- Front skin for the face of a prepaid energy meter. It covers the joint round the display pane and leaves the display, lamps and keys free.
- Datum: middle of the recess in the face, x to the right, y up.
- Recess: 134 x 38.8 mm, corner radius 0.5 mm, 2 mm deep, flat floor.
- Display pane: clear, 54 x 29.5 mm, centred at (-34.5, 0.5), flush with the floor, with a 0.2 mm gap round it. The housing's opening behind it is 48 x 23.5 mm on the same centre.
- Five lamps: 3 mm diameter, 0.5 mm proud of the floor, at y = 5.5, x = 17 to 51 in steps of 8.5.
- Four moving keys: 8.1 mm diameter in 8.4 mm holes, at y = -11, x = 18.4 to 49.6 in steps of 10.4.
- A lid closes 2.2 mm above the floor and is opened for wiping.
- Indoors, dusty, -10 to +45 °C.
- 50,000 a year.

A flat skin with ten openings in one plane is a job for film: 0.25 mm PET, cut on a steel-rule die and held by adhesive. At that thickness the lamps still stand 0.5 - 0.25 = 0.25 mm proud.

**Outline:** 133.6 x 38.4 mm leaves 0.2 mm to the recess wall on each side, so the recess itself places the film.

**Display opening:** 47 x 22.5 mm. It is 0.5 mm smaller per side than the housing's opening, which hides that edge behind the clear pane. The film laps 3.5 mm onto the pane all round and bridges the gap.

**Lamp and key holes:** 3.6 mm and 9 mm. If the film sits hard in a corner of the recess, it is off by 0.2 x √2 = 0.28 mm. The lamps have 0.3 mm all round, and the key holes lie 0.3 mm behind the edges of the holes in the face, so the film can't catch a key. Between two keys 10.4 - 9 = 1.4 mm of film remains.

CAD program (CadQuery, mm):

```python
"""Overlay."""

import cadquery as cq

PLAY = 0.2
PANEL = (134, 38.8)
WINDOW, WINDOW_AT = (47, 22.5), (-34.5, 0.5)
CONTROLS_X, LAMP_PITCH, KEY_PITCH = 34, 8.5, 10.4
LAMPS = [(CONTROLS_X + (i - 2) * LAMP_PITCH, 5.5) for i in range(5)]
KEYS = [(CONTROLS_X + (i - 1.5) * KEY_PITCH, -11) for i in range(4)]
LAMP_D = 3
KEY_D = 8
OVERLAY_T = 0.25

window = (
    cq.Workplane("XY")
    .center(*WINDOW_AT)
    .rect(*WINDOW)
    .extrude(OVERLAY_T)
    .edges("|Z")
    .fillet(1)
)

overlay = (
    cq.Workplane("XY")
    .rect(PANEL[0] - 0.4, PANEL[1] - 0.4)
    .extrude(OVERLAY_T)
    .edges("|Z")
    .fillet(0.5)
    .cut(window)
)

lamps = cq.Workplane("XY").pushPoints(LAMPS).circle((LAMP_D + 3 * PLAY) / 2).extrude(OVERLAY_T)
keys = cq.Workplane("XY").pushPoints(KEYS).circle((KEY_D + 5 * PLAY) / 2).extrude(OVERLAY_T)

result = overlay.cut(lamps).cut(keys)
```
